Behind the door of a panel board, an inner cover leaves only the breakers' faces within reach. Datum: the box's centre in its front plane, x right, y up, z out.

- Four M5 screws at x ±196, y ±230. The cover must shift at least 0.5 mm to centre on the breakers.
- Main breaker: 105 wide, face to show 52 high, centred at y 68.
- Two columns of branch breakers, 45 wide and 162 long, centred at x ±58.5, y −122.
- Door hinges are welded to a face at x −198.5, around y ±180. Their leaves lie from z 9.5 to 20.5, with 3.5 mm plug welds at z 16.5. The latch's keeper is welded inside a face at x 197, near y 21.
- The door's foam pads land at z 19.3, at x 180, y ±268.
- An 18 mm grommet at x −170, y −190.
- The locked door pulls the keeper with 100 N.
- Box outline 420 × 560. 2,000 a year.

Hinges, keeper and pads all want something that stands out from the cover, for the pads to z 19.3. I fold lips to that height on all four sides, and they also stiffen a sheet weakened by three windows. The side lips, 440 long and 397 apart, carry hinges and keeper. The hinge leaves overhang them by 1.2 mm, but the plug welds reach only to z 18.25 and so land on the lip. The top and bottom lips, 380 long, stand at y ±270 under the foam pads.

The side lips end at y ±220. Beyond them the sheet stays flat out to 205, which leaves room for the screw heads at y ±230. Reliefs separate the bends from that flat part.

The windows are 106 × 52 and 46 × 164 mm, at most 2 mm over the breakers, so little gap is left for a finger. Such tight windows need adjustment, so the screw holes are 6.5 mm and give 0.75 each way.

It is 1.5 mm DC01, 410 × 540, cut by laser and bent four times. The hinges and keeper weld to it before coating.

The model, in FreeCAD:

```python
"""Dead front."""

import math

import FreeCAD as App
import Part
from FreeCAD import Vector

T = 1.5
BEND_R = 1
M5_LOOSE = 6.5
H = 560
D = 120
COVER_SCREWS = [(x, y) for x in (-196, 196) for y in (-230, 230)]
RAIL_LIP = 76
BRANCH_X = RAIL_LIP - 35 / 2  # middle of the branch breakers' 35 mm DIN rail, whose outer edge is at RAIL_LIP
MAIN_Z = 348
BUS_Z = 158
FRONT_W = 410
FRONT_H = 540
FRONT_LIP_L, SIDE_LIP_L, SIDE_LIP_X, SIDE_LIP_ROOT = 380, 440, 198.5, 195  # lips that stiffen it and carry hinges and keeper
MAIN_WINDOW, BRANCH_WINDOW = (106, 52), (46, 164)  # 46: the cover window for modular devices
DOOR_AT = 143
BUMPER_T = 3
BUMPER_SQUEEZE = 0.8
BOND_X = -170
GROMMET_Z = 90
GROMMET_HOLE = 18

FRONT_LIP = DOOR_AT - T - BUMPER_T + BUMPER_SQUEEZE - D


def channel(width, height, length, t=T, radius=BEND_R):
    """A sheet that is bent to a U on z = 0, along y."""
    x = width / 2
    outer = radius + t
    bend = x - outer  # the bends' centres are at (-bend, outer) and (bend, outer)

    def line(x1, z1, x2, z2):
        return Part.makeLine(Vector(x1, -length / 2, z1), Vector(x2, -length / 2, z2))

    def arc(side, r):
        k = r * math.sqrt(0.5)
        return Part.Arc(
            Vector(side * (bend + r), -length / 2, outer),
            Vector(side * (bend + k), -length / 2, outer - k),
            Vector(side * bend, -length / 2, outer - r),
        ).toShape()

    section = Part.Wire([
        line(-x, height, -x, outer),
        arc(-1, outer),
        line(-bend, 0, bend, 0),
        arc(1, outer),
        line(x, outer, x, height),
        line(x, height, x - t, height),
        line(x - t, height, x - t, outer),
        arc(1, radius),
        line(bend, t, -bend, t),
        arc(-1, radius),
        line(t - x, outer, t - x, height),
        line(t - x, height, -x, height),
    ])
    return Part.Face(section).extrude(Vector(0, length, 0))


def plate(width, height, x=0, y=0):
    """A block as thick as the sheet, centred on x, y."""
    return Part.makeBox(width, height, T, Vector(x - width / 2, y - height / 2, 0))


front = plate(FRONT_W, FRONT_H - 2 * (T + BEND_R))
front = front.makeFillet(3, [e for e in front.Edges if e.BoundBox.ZLength > T / 2])
reliefs = [  # reliefs for the side lips
    plate(FRONT_W - 2 * SIDE_LIP_ROOT, SIDE_LIP_L + 2 * T, x)
    for x in (-FRONT_W / 2, FRONT_W / 2)
]
front = front.cut(reliefs)

front_lips = channel(FRONT_H, FRONT_LIP, FRONT_LIP_L).rotated(Vector(0, 0, 0), Vector(0, 0, 1), 90)
side_lips = channel(2 * SIDE_LIP_X, FRONT_LIP, SIDE_LIP_L)
front = front.fuse(front_lips).removeSplitter()
front = front.fuse(side_lips).removeSplitter()

openings = [plate(*MAIN_WINDOW, 0, MAIN_Z - H / 2)]
for x in (-BRANCH_X, BRANCH_X):
    openings.append(plate(*BRANCH_WINDOW, x, BUS_Z - H / 2))
for x, y in COVER_SCREWS:  # loose, to centre the windows on the breakers
    openings.append(Part.makeCylinder(M5_LOOSE / 2, T, Vector(x, y, 0)))
openings.append(Part.makeCylinder(GROMMET_HOLE / 2, T, Vector(BOND_X, GROMMET_Z - H / 2, 0)))

result = front.cut(openings).removeSplitter()
Part.show(result)
```
